Design the core that holds the winding of a 100 W, two-pole, three-phase pump motor for 50 and 60 Hz. Measure downward from the housing's shoulder, where the part's top end stops.

- **Housing:** aluminium, bored 106 mm. At 11 mm down, a 4 mm hole through its wall admits a spring pin that reaches in to 47.3 mm from the axis.
- **Rotor:** 53.4 mm across, from 0 to 35 mm down, on its own bearings. It needs a 0.3 mm gap all round.
- **Winding:** 416 turns a phase of 0.56 mm wire, over 0.25 mm film. Strips 4 mm wide and 0.5 mm thick keep the wire out of the gap.

Starting torque is 1.7 N·m. The part stays dry, but an overloaded motor may heat by 100 K, and it must not turn or drop then. Yearly need: 12,000.

An alternating field drives eddy currents round solid iron, so the core is a 35 mm stack of 0.5 mm electrical steel laminations, stamped and interlocked. Outside and bore are ground true, since stacking errors would eat into the 0.3 mm gap.

Twenty-four slots give four per pole and phase. Each holds 3 × 416 × 2/24 = 104 wires, or 25.6 mm² of copper in about 70 mm², which leaves room for film and winding. The slots widen outward, so the teeth stay 3.45 mm wide. The 2.2 mm mouths are narrower than the strips, which the tooth tips therefore retain. With two poles, half of each pole's flux returns each way round behind the slots, hence 11.25 mm of iron there.

The outside is 106.1 mm, for a 0.1 mm shrink fit. Aluminium outgrows steel here by about 0.001 mm per kelvin, so 100 K could free it. The pin then takes 1.7/0.053 = 32 N of torque load.

CAD program (CadQuery, mm):

```python
"""Stator core: z = 0 is its lower end; its top end, at z = 35, stops at the housing's shoulder.

STACK_Z and PIN_Z are heights above the housing's lower face, which lies 56 mm below that shoulder.
"""

from math import cos, radians, sin, tan
import cadquery as cq

STATOR_D = 106
STATOR_BORE = 54
STACK_H = 35
STACK_Z = 21
SLOTS, SLOT_X, SLOT_R, SLOT_IN, SLOT_MOUTH = 24, 38.5, 3.3, 28.6, 2.2
PIN_D = 4
PIN_Z = 45
PIN_DEPTH = 6.5
STATOR_FIT = 0.1


def lean(length, angle):
    return length * tan(radians(angle))


def slot():
    """A stator slot between parallel teeth."""
    half = 180 / SLOTS
    x, y = SLOT_X - SLOT_R * sin(radians(half)), SLOT_R * cos(radians(half))
    y_in = y - lean(x - SLOT_IN, half)
    return (
        cq.Workplane("XY")
        .moveTo(x, -y)
        .threePointArc((SLOT_X + SLOT_R, 0), (x, y))
        .lineTo(SLOT_IN, y_in)
        .lineTo(SLOT_IN, -y_in)
        .close()
        .extrude(STACK_H)
    )


def stator_stack():
    mouth = cq.Workplane("XY").center(STATOR_BORE / 2, 0).rect(5, SLOT_MOUTH).extrude(STACK_H)
    opening = slot().union(mouth)
    openings = cq.Workplane("XY").polarArray(0, 0, 360, SLOTS).eachpoint(opening.val())
    return (
        cq.Workplane("XY")
        .circle((STATOR_D + STATOR_FIT) / 2)
        .circle(STATOR_BORE / 2)
        .extrude(STACK_H)
        .cut(openings)
    )


r = PIN_D / 2
pin_hole = (
    cq.Workplane("XZ", origin=(STATOR_D / 2, 0, PIN_Z - STACK_Z))
    .polyline([(1, 0), (-PIN_DEPTH - 0.6 * r, 0), (-PIN_DEPTH, r), (1, r)])
    .close()
    .revolve(360, (0, 0), (1, 0))
)

result = stator_stack().cut(pin_hole)
```
